A drone's right tail panel is closed by two skins. This is the lower one. Datum: x outward from the panel's root, y aft from the aircraft's nose.

- At the root the panel reaches from y = 1,048 to 1,251, at x = 277 from 1,156 to 1,282. Beyond that it may end in any smooth form up to x = 360.
- The control surface is 256 mm long with a chord of 32 mm. Its hinge line starts at (18.5, 1,221) and runs outward, turned 6.4 degrees aft.
- The servo is put in and changed from below. It measures 35 x 45 mm in plan; its middle lies at (50.5, 1,150), turned with the hinge.
- Air pressure is 0.6 kPa. Ribs and a rear web are glued to the skin.
- 120 a year; laminates can't be made.

Air pressure is low and the tail sits far behind the balance point, so the skin should be as light as forming allows. I form it from ABS sheet to 1.0 mm. The piece is half a section, open toward the upper skin, and comes straight off its mould.

Up to x = 277 the surface is ruled, which keeps ribs and web simple. From there the leading edge sweeps round to the trailing edge and the panel ends at x = 328.5, closed by a narrow end wall, so no separate tip has to be made and glued.

Two openings are routed. The one for the control surface is 259 mm long, 1.5 mm more than the surface at each end, and starts 0.4 mm ahead of the hinge line. The servo's hatch is 39 x 48 mm with 4 mm corners, turned with the hinge, so the servo passes with 1.5 mm or more on every side.

CAD program (build123d, mm):

```python
"""Right lower tail skin.

It is the left one mirrored, so outward from the root is -x here; y is as in the brief. z = 0 in the chord plane, and the skin lies below it.
"""

import math
from functools import cache
from build123d import *

SEAM = 0.09  # from a formed half's rim to its parting plane
SKIN = 1.0
TAIL = [(0, 1048, 1251), (277, 1156, 1282), (296, 1168, 1284), (312, 1189, 1286), (322, 1215, 1287), (328, 1246, 1288)]
TAIL_FOIL = (0.024, 0.052, 0.050, 46, 0.085)
RUDDER_X = (18, 274)
RUDDER_CHORD = 32
HINGE_GAP = 0.4
END_GAP = 1.5
ROUTER_R = 1.6  # inside corners of routed windows
SERVO_AT = (-66, -2.8)
HORN_X = 8
SERVO_MIDDLE = -8
SERVO_HATCH_X = 16
SERVO_HATCH = (39, 48)
JOINT_GAP = 0.3
TAIL_ROD_Y = (1118, 1184)
CATCH_X = 8
TAIL_BUSH = (5, 3.2, 6, 0.3)  # a bush that only the upper skin has a hole for: outside, bore, length, chamfer


def row_at(rows, at, scale=lambda v: v):
    """The row at that place, on smooth curves through the rows that never overshoot them."""
    keys, key = [scale(r[0]) for r in rows], scale(at)
    k = min(max(sum(v <= key for v in keys) - 1, 0), len(rows) - 2)
    step, t, out = keys[k + 1] - keys[k], (key - keys[k]) / (keys[k + 1] - keys[k]), []
    for values in list(zip(*rows))[1:]:
        rates = [(b - a) / (v - u) for a, b, u, v in zip(values, values[1:], keys, keys[1:])]
        slopes = [rates[0], *(2 * p * q / (p + q) if p * q > 0 else 0 for p, q in zip(rates, rates[1:])), rates[-1]]
        out.append((1 + 2 * t) * (1 - t) ** 2 * values[k] + t * (1 - t) ** 2 * step * slopes[k]
                   + t * t * (3 - 2 * t) * values[k + 1] + t * t * (t - 1) * step * slopes[k + 1])
    return out


def closed(*parts):
    """A closed wire through edges and corner points, with straight lines between them."""
    ends = [(p @ 0, p @ 1) if isinstance(p, Edge) else (Vector(p), Vector(p)) for p in parts]
    edges = []
    for part, (_, end), (start, _) in zip(parts, ends, ends[1:] + ends[:1]):
        edges += [part] if isinstance(part, Edge) else []
        edges += [Edge.make_line(end, start)] if (end - start).length > 1e-5 else []
    return Wire(edges)


def surface(foil, chord, wall=0.0, size=1.0, nose_wall=None):
    """One surface of an aerofoil as (y, height), trailing edge at y = 0: the six poles of its curve, and the end of its flat aft part."""
    nose, shoulder, crest, flat, slope = foil
    edge, front = SEAM + SKIN - wall, nose_wall or wall
    reach = flat + 0.3 * (0.75 * chord - flat)
    points = [(-chord, 0), (-0.998 * chord, nose * chord), (-0.9 * chord, shoulder * chord), (-0.5 * chord - 0.35 * flat, crest * chord),
              (-reach, slope * reach), (-flat, slope * flat), (0, 0)]
    shifts = [(front, SEAM), (front, SEAM - 1.2 * front), (0.3 * wall, -0.95 * wall), (0, -wall), (0, edge), (0, edge), (0, edge)]
    lowest = (SEAM, SEAM + 0.2, SEAM + 0.2, SEAM + 0.2, -wall, -wall, -wall)
    return [(y * size + dy, max(z * size + dz, low)) for (y, z), (dy, dz), low in zip(points, shifts, lowest)]


def skin_wire(outer, inner):
    """The section of one skin."""
    return closed(Edge.make_bezier(*outer[:6]), outer[6], inner[6], Edge.make_bezier(*inner[5::-1]))


def tail_row(x):
    """Leading and trailing edge of the tail panel: straight to the second row, then round."""
    if x > TAIL[1][0]:
        return row_at(TAIL, x)
    return [a + (b - a) * x / TAIL[1][0] for a, b in zip(TAIL[0][1:], TAIL[1][1:])]


def tail_points(x, up, wall=0.0):
    lead, trail = tail_row(x)
    chord = max(trail - lead, TAIL[1][2] - TAIL[1][1])
    swept = wall * (math.hypot(1, (lead - tail_row(x - 1)[0])) - 1)  # the wall is measured square to the leading edge
    return [Vector(x, trail + y + swept * share, up * z) for (y, z), share in zip(surface(TAIL_FOIL, chord, wall, (trail - lead) / chord), (1, 1, 0.8, 0, 0, 0, 0))]


TAIL_SWEEP = math.degrees(math.atan2(TAIL[1][2] - TAIL[0][2], TAIL[1][0]))
RUDDER_HINGE = Pos(0, TAIL[0][2], 0) * Rot(0, 0, TAIL_SWEEP) * Pos(RUDDER_X[0] - 3, -RUDDER_CHORD, SEAM + TAIL_FOIL[4] * RUDDER_CHORD)
RUDDER_SPAN = RUDDER_X[1] - RUDDER_X[0]
RUDDER_PLAN = Pos(0, 0, -RUDDER_HINGE.position.Z) * RUDDER_HINGE  # the hinge line, brought down to the chord plane
TAIL_HATCH = RUDDER_PLAN * Pos(HORN_X + SERVO_HATCH_X, SERVO_AT[0] + SERVO_MIDDLE)


def tail_cutouts(up):
    """What is routed out of a left tail skin, seen from above."""
    with BuildSketch() as sketch:
        with Locations(RUDDER_PLAN * Pos(-END_GAP, -HINGE_GAP)):
            RectangleRounded(RUDDER_SPAN + 2 * END_GAP, RUDDER_CHORD + 15, ROUTER_R, align=Align.MIN)
        if up > 0:
            with Locations((CATCH_X, TAIL_ROD_Y[0])):
                Circle(TAIL_BUSH[0] / 2 + 0.3)
        else:
            with Locations(TAIL_HATCH):
                RectangleRounded(*SERVO_HATCH, 4)
    return sketch.sketch


def tail_stations():
    """The straight part of the panel, and its round tip."""
    return (JOINT_GAP, TAIL[1][0]), [row[0] for row in TAIL[1:]]


@cache
def tail_skin(up):
    straight, tip = (Solid.make_loft([skin_wire(tail_points(x, up), tail_points(x, up, SKIN)) for x in stations], len(stations) == 2) for stations in tail_stations())
    end = tail_points(TAIL[-1][0], up)
    with BuildPart() as part:
        add(tip)
        extrude(Face(closed(Edge.make_bezier(*end[:6]), end[6], (end[6].X, end[6].Y, up * SEAM))), SKIN / 2, dir=(1, 0, 0))
        add(straight)
        extrude(tail_cutouts(up), 20, both=True, mode=Mode.SUBTRACT)
    return part.part


result = mirror(tail_skin(-1), Plane.YZ)
```
